Needed: 2.4 million a year of an insulating part that keeps a coil off one side of a motor's steel tooth.
- Seen from the end, with y the distance from the motor's axis and x that from the tooth's centre line: the flank runs at x = 2.3 mm from y = 17.6 to 24.2. The shoe slopes from there to its tip at x = 3.5, y = 16.9. The yoke runs out at y = 24.2 to the next tooth at x = 6.48. Inside corners have a 0.5 mm radius.
- The steel is 25 mm long. An insulator continues the same faces at each end, straight for 1 mm.
- The coil is wound over the part, and compound is then moulded into the slot from its two ends. It must fill the slot's mouth, which the mould's core closes toward the motor's axis.
- It must take no more than 0.3 mm from the coil's room, pass a 1,500 V test and work at 110 °C.

Every tenth of a millimetre here is lost to copper, so a film suits better than a moulding. PET 0.25 mm thick withstands several times the 1,500 V test and bears 110 °C.

It is drawn hot into an open channel that covers shoe, flank and yoke in one piece, so no seam lies under the coil. The folds are 0.5 mm in radius outside, to lie in the steel's corners, and 0.25 mm inside.

The length is 27 mm: 1 mm of lap on each end insulator covers the steel's sharp edge. The yoke leg is 4 mm, which ends about 0.1 mm short of the next tooth's boundary, so two liners don't collide when the ring closes. The other leg stops at the shoe's tip and leaves the slot mouth open for the compound.

The part in CadQuery (millimetres):

```python
"""Slot liner. Film folded to a channel over yoke, flank and shoe; it laps both insulators. It ends at the shoe's tip, so the compound fills
the slot's whole mouth as a wedge, and lies 1 mm thick between the tip and the nearest turn. Drawn about the middle of the stack."""

import math
import cadquery as cq


def tan(degrees):
    return math.tan(math.radians(degrees))


def polar(radius, degrees):
    return radius * math.cos(math.radians(degrees)), radius * math.sin(math.radians(degrees))


SHEETS = 50
SHEET_T = 0.5
STACK = SHEETS * SHEET_T
YOKE_Y = 24.2
TOOTH_W = 4.6
SHOE_W = 7
SHOE_Y = 16.9
NECK_Y = 17.6
LINER_T, LINER_R, LINER_LAP, YOKE_LEG = 0.25, 0.25, 1, 4  # the liner's leg is measured from the tooth's flank
COIL_Y = YOKE_Y - LINER_T
DRUM_W = TOOTH_W + 2 * LINER_T
SHOE_SLOPE = math.degrees(math.atan2(NECK_Y - SHOE_Y, (SHOE_W - TOOTH_W) / 2))
LINER_NECK, LINER_ROOT = (DRUM_W / 2, NECK_Y + LINER_T * tan(45 - SHOE_SLOPE / 2)), (DRUM_W / 2, COIL_Y)  # inside its two folds

tip, neck, root = (SHOE_W / 2, SHOE_Y), (TOOTH_W / 2, NECK_Y), (TOOTH_W / 2, YOKE_Y)
dx, dy = polar(LINER_T, 90 - SHOE_SLOPE)
length = STACK + 2 * LINER_LAP

liner = (
    cq.Workplane("XY", origin=(0, 0, -length / 2))
    .polyline([neck, tip, (tip[0] + dx, tip[1] + dy), LINER_NECK, LINER_ROOT,
               (root[0] + YOKE_LEG, COIL_Y), (root[0] + YOKE_LEG, YOKE_Y), root])
    .close()
    .extrude(length)
)
for corners, radius in ((neck, root), LINER_R + LINER_T), ((LINER_NECK, LINER_ROOT), LINER_R):
    first, second = [cq.selectors.NearestToPointSelector((x, y, 0)) for x, y in corners]
    liner = liner.edges(first + second).fillet(radius)

result = liner
```
